A fork carriage runs up and down in steel mast channels on rollers, and these pads take its sideways load by sliding on the channel's web at up to 120 mm/s. Each pad sits on the end of a roller's stub: from the roller's inner face, the roller is 26 mm wide, the web is 35 mm away, and a blind socket of 20 mm bore runs from 7 to 25.5 mm. An adjusting screw pushes from the socket's floor. The roller's turning outer ring begins at 52 mm diameter and must not be touched. On a 3% cross slope one pad carries about 0.7 kN; it gets occasional grease and should allow 3 mm of wear. Build rate: 800 pads a year.

Bronze slides on a greased steel web without scoring it, and it may wear while the mast doesn't. I turn the pad from phosphor bronze bar as a mushroom: a disc on a stem.

The disc is 50 mm across, just inside the roller's turning ring. Within its 1 mm chamfer the face is 48 mm, so 0.7 kN presses with only 0.4 MPa.

It is 6.2 mm thick. Set 2 mm clear of the roller, that leaves 0.8 mm to the web. After 3 mm of wear, half the disc remains.

The 19.9 mm stem slides in the socket. It is 18 mm long, of which 15.5 mm is held when new and 12.5 mm once the wear is taken up, so the pad stays square. The stem's end is flat for the adjusting screw. After parting off, the pad is held by this stem and faced to thickness.

CAD program (FreeCAD, mm):

```python
"""Thrust pad. Takes the side load on the channel's web. It may wear by 3 mm: a set screw behind its stem takes that up, with the carriage in the mast."""

import FreeCAD as App
import Part
from FreeCAD import Vector

LEAD_IN = 1
MAST_WALL = 16
MAST_HALF = 315
WEB_Y = MAST_HALF - MAST_WALL
MAST_ROLLER = (35, 87.2, 26)
ROLLER_Y = 264
STUB_COLLAR = 50
SIDE_PLAY = 0.8
PAD_SET = 2
PAD_STEM = 20
PAD_STEM_LONG = 18


def lathe(*corners):
    """Revolves a half section, given as (diameter, z), about z."""
    points = [Vector(d / 2, 0, z) for d, z in corners]
    section = Part.Face(Part.makePolygon(points + points[:1]))
    return section.revolve(Vector(0, 0, 0), Vector(0, 0, 1), 360)


PAD_FOOT = MAST_ROLLER[2] + PAD_SET
THRUST_T = WEB_Y - SIDE_PLAY - ROLLER_Y - PAD_FOOT

end, face, stem = PAD_FOOT - PAD_STEM_LONG, PAD_FOOT + THRUST_T, PAD_STEM - 0.1
pad = lathe((0, end), (stem - 2, end), (stem, end + LEAD_IN), (stem, PAD_FOOT), (STUB_COLLAR, PAD_FOOT), (STUB_COLLAR, face - LEAD_IN), (STUB_COLLAR - 2, face), (0, face))

result = pad
Part.show(result)
```
